Two equal side members clamp a spot-welding gun's parts between them, 35 mm apart. Coordinates (across, out) in mm from the robot's flange centre.

- Mounting post: M10 bolts at (±40, 172) and (±40, 228), 10 mm pins at (±55, 200).
- Actuator: bolts at (-145, 606), (-95, 606), (-145, 700), (-95, 700), pins at (-120, 606) and (-120, 700). Its body begins at -172 across.
- Transformer: bolts at (40, 560) and (40, 770). Its body begins at 71 across.
- Electrode arm: bolts at (-62, 775), (-62, 815), (-62, 915), (-62, 965), pins at (-62, 795) and (-62, 890). It carries the weld current; laminate, sleeves on its bolts and ceramic pins insulate it from the members.
- M8 threads for a cable bracket at (15, 278), (50, 278) and an earth lug at (50, 420).
- The electrodes press at -228 across with 5 kN, and must stay in line.
- The gun's mass counts against payload. Spatter, water.
- 3,000 a year.

Every neighbour fastens from the side, so each member can be a flat plate. I use 15 mm 6061-T6: light, stiff enough, and laser-cut to any outline without tooling. Both plates are the same piece.

The tip force tries to open the gun. At the outermost arm bolt the plate is 122 mm wide, and 5 kN × 168 mm over two plates gives 840,000 / (2 × 15 × 122² / 6) = 11 MPa. Strength is ample; the width is there to keep the electrodes in line.

The outline stays between -166 and 70 mm across, clear of actuator and transformer. A long window takes out metal near the middle, where it adds least stiffness. Bolt holes are 11 mm. The pin holes are 10 mm; those for the post and the electrode arm are reamed together with these parts once the electrodes are lined up. Outline, window and pin holes have 1 mm chamfers on both faces.

The part in CadQuery (millimetres):

```python
"""Gun frame."""

import cadquery as cq


def corners(dx, dy, x=0, y=0):
    return (x + dx, y + dy), (x - dx, y + dy), (x - dx, y - dy), (x + dx, y - dy)


EDGE_BREAK = 1  # chamfer on the edges of both faces
CLEAR = {3: 3.4, 4: 4.5, 5: 5.5, 6: 6.6, 8: 9, 10: 11, 12: 13.5, 16: 17.5, 20: 22}
FRAME_T = 15
GUN_PIN = 10
GUN_FRAME = [(-75, 145, 8), (70, 145, 8), (70, 835, 30), (10, 915, 60), (-6, 1005, 12), (-119, 1005, 12), (-128, 800, 60), (-166, 715, 20),
             (-166, 590, 20), (-75, 470, 60)]
FRAME_WINDOW = [(-35, 320, 18), (30, 320, 18), (30, 470, 18), (-5, 540, 18), (-5, 720, 18), (-62, 720, 18), (-62, 570, 18), (-35, 500, 18)]
ARM_Y = -62
FRAME_POST, FRAME_ACTUATOR = corners(40, 28, 0, 200), corners(25, 47, -120, 653)
FRAME_TRANSFORMER, FRAME_ARM = ((40, 560), (40, 770)), tuple((ARM_Y, z) for z in (775, 815, 915, 965))
FRAME_PINS = {"post": ((-55, 200), (55, 200)), "actuator": ((-120, 606), (-120, 700)), "arm": ((ARM_Y, 795), (ARM_Y, 890))}
FRAME_EARTH = (50, 420)
CONDUIT_Z = 278
CONDUIT_BRACKET_SCREWS = ((15, CONDUIT_Z), (50, CONDUIT_Z))


def outline(points):
    sketch = cq.Sketch().polygon([p[:2] for p in points + points[:1]])
    for x, y, radius in points:
        sketch.vertices(cq.selectors.NearestToPointSelector((x, y, 0))).fillet(radius).reset()
    return sketch


FRAME_BOLTS = FRAME_POST + FRAME_ACTUATOR + FRAME_TRANSFORMER + FRAME_ARM


def make_gun_frame():
    window = cq.Workplane("XY").placeSketch(outline(FRAME_WINDOW)).extrude(FRAME_T)
    return (
        cq.Workplane("XY")
        .placeSketch(outline(GUN_FRAME))
        .extrude(FRAME_T)
        .cut(window)
        .faces(">Z")
        .workplane(origin=(0, 0, 0))
        .pushPoints(sum(FRAME_PINS.values(), ()))
        .hole(GUN_PIN)
        .faces("|Z")
        .edges()
        .chamfer(EDGE_BREAK)
        .faces(">Z")
        .workplane(origin=(0, 0, 0))
        .pushPoints(FRAME_BOLTS)
        .hole(CLEAR[10])
        .faces(">Z")
        .workplane(origin=(0, 0, 0))
        .pushPoints((*CONDUIT_BRACKET_SCREWS, FRAME_EARTH))
        .hole(8)
    )


result = make_gun_frame()
```
